- One of three hangers for a warm optical bench of 2.4 kg with its optics.
- Datum: bench's top face, midway between this hanger's two screws; x along the bench, y across it.
- Below: two M3 screws come up through the bench at x = ±11 mm.
- Above: two M3 screws come down at the same x and y through a bearer whose underside is 55 mm up. Neither side has threads of its own.
- The other hangers stand 79 mm further along y. The bench warms by about 20 K more than the bearer and must grow freely along y. This hanger must hold it along x.
- Heat passed: under 0.02 W/K.
- Room: 8 mm behind the screw line, 10 mm ahead of it, 50 mm along x.
- 200 a year, in dry air.

Stiff one way, soft the other and a poor conductor: a thin upright leaf of stainless sheet does all three. It is laser cut from 1 mm 304 and bent twice into a C, 32 mm wide and 55 mm high.

Over 79 mm the bench grows 79 × 23.6 × 10⁻⁶ × 20 = 0.04 mm. The leaf's stiffness that way is about 47 N/mm, so it pushes back with under 2 N. Along x the full 32 mm width resists.

Heat flow is 16 × 32 × 10⁻⁶ / 0.055 = 0.009 W/K. Aluminium sheet would pass more than eight times as much.

Both feet point the same way, 12 mm long, with holes 6.5 mm from the leaf's back. The 4.2 mm holes take M3 clinch nuts, which give the screws their threads. A clinch nut must be harder than its sheet, and ordinary ones do not bite into 304: these are the precipitation-hardened stainless kind (17-4PH), for sheet up to 90 HRB. Even if this leaf carried all 24 N, bending in the foot would be about 27 MPa.

CAD program (build123d, mm):

```python
"""Bench stay."""

from build123d import *

def pairs(*spots):
    return [(side * x, y) for x, y in spots for side in SIDES]


SIDES = (1, -1)
CLINCH = {3: (4.2, 6.3, 1.5), 4: (5.4, 7.9, 2), 6: (8.7, 11, 4)}  # hole, body, height
SHEET = 2
DECK_TOP = 39
DECK_UNDER = DECK_TOP - SHEET
BENCH_TOP = -28
LEAF_T, LEAF_FOOT, LEAF_HOLE = 1, 12, 6.5
LEAVES = {"Bench pillar": (18, 9, [(side * 165, 59, side * 90) for side in SIDES]), "Bench stay": (32, 22, [(0, -20, 0)])}
SPIDER_T = 10
SPIDER_FOOT = DECK_UNDER - SPIDER_T
LEAF_H = SPIDER_FOOT - BENCH_TOP
name = "Bench stay"

wide, pitch, _ = LEAVES[name]
toe = LEAF_FOOT - LEAF_HOLE
with BuildPart() as part:
    with BuildSketch(Plane.YZ):
        for inset, mode in ((0, Mode.ADD), (LEAF_T, Mode.SUBTRACT)):
            with Locations((toe, LEAF_H / 2)):
                RectangleRounded(2 * (LEAF_FOOT - inset), LEAF_H - 2 * inset, 2 * LEAF_T - inset, mode=mode)
        with Locations((toe, 0)):
            Rectangle(LEAF_FOOT, LEAF_H, align=Align.MIN, mode=Mode.SUBTRACT)
    extrude(amount=wide / 2, both=True)
    with Locations(pairs((pitch / 2, 0))):
        Hole(CLINCH[3][0] / 2)

result = part.part
```
